- Carries the tray on which a patient's upper arm rests, out from a vertical stem.
- Origin: the stem's axis, at its shoulder.
- The stem is 16 mm round. Above the shoulder it has two flats 9.95 mm apart, 3.8 mm high, and an M6 thread on its axis.
- The tray is 2 mm sheet with a flat spine 24 mm wide. It runs from 24 to 200 mm out and has 4.5 mm holes at 50 and 112 mm.
- A 38 mm strap is taped under the bar, centred 148 mm out.
- Load: 90 N, at worst on the tray's far end. The bar must not turn on the stem.
- Patients touch it, and it is wiped daily.
- Yearly need: 300.

This is a cantilever under a tray, so a flat bar is enough: 24 mm wide to match the spine, 10 mm thick, in 6061-T6. It is milled because the stem's flats need a fitted slot.

The slot is 10 mm wide and 4 mm deep, just deeper than the flats, so the bar sits on the stem's shoulder. It is 23 mm long with round ends; its 13 mm of straight side takes the whole length of the flats. A countersunk M6 from above stays below the tray's level.

The weakest section is at the stem's edge, where the slot is cut out. With 90 N at 200 mm it sees 17 N·m and about 64 MPa, well below the alloy's yield of some 240 MPa.

The bar ends at 180 mm, past the strap. Two M4 threads take the tray. Corners are R6 and edges deburred, since hands and sleeves meet them.

CAD program (build123d, mm):

```python
"""Tray bar."""

from build123d import *

THREADS = {2: (0.4, 1.6, 2.4), 3: (0.5, 2.5, 3.4), 4: (0.7, 3.3, 4.5), 5: (0.8, 4.2, 5.5), 6: (1, 5, 6.6), 8: (1.25, 6.8, 9), 10: (1.5, 8.5, 11)}
STEM_TENON = (10, 4)
TRAY_BAR_W, TRAY_BAR_T, TRAY_BAR_TO, TRAY_SCREWS = 24, 10, 180, (50, 112)
DOWN = (Align.CENTER, Align.CENTER, Align.MAX)


def drilled(d, depth):
    Cylinder(d / 2, depth, align=DOWN, mode=Mode.SUBTRACT)


def sunk(size, depth):
    """Clearance hole and countersink for ISO 10642."""
    CounterSinkHole(THREADS[size][2] / 2, 1.12 * size, depth, 90)


with BuildPart() as bar:
    with BuildSketch():
        with Locations(((TRAY_BAR_TO - 15) / 2, 0)):
            RectangleRounded(TRAY_BAR_TO + 15, TRAY_BAR_W, 6)
    extrude(amount=TRAY_BAR_T)
    with BuildSketch():
        SlotOverall(23, STEM_TENON[0])
    extrude(amount=STEM_TENON[1], mode=Mode.SUBTRACT)
    with Locations((0, 0, TRAY_BAR_T)):
        sunk(6, TRAY_BAR_T)
    with Locations(*[(x, 0, TRAY_BAR_T) for x in TRAY_SCREWS]):
        drilled(4, TRAY_BAR_T)  # M4

result = bar.part
```
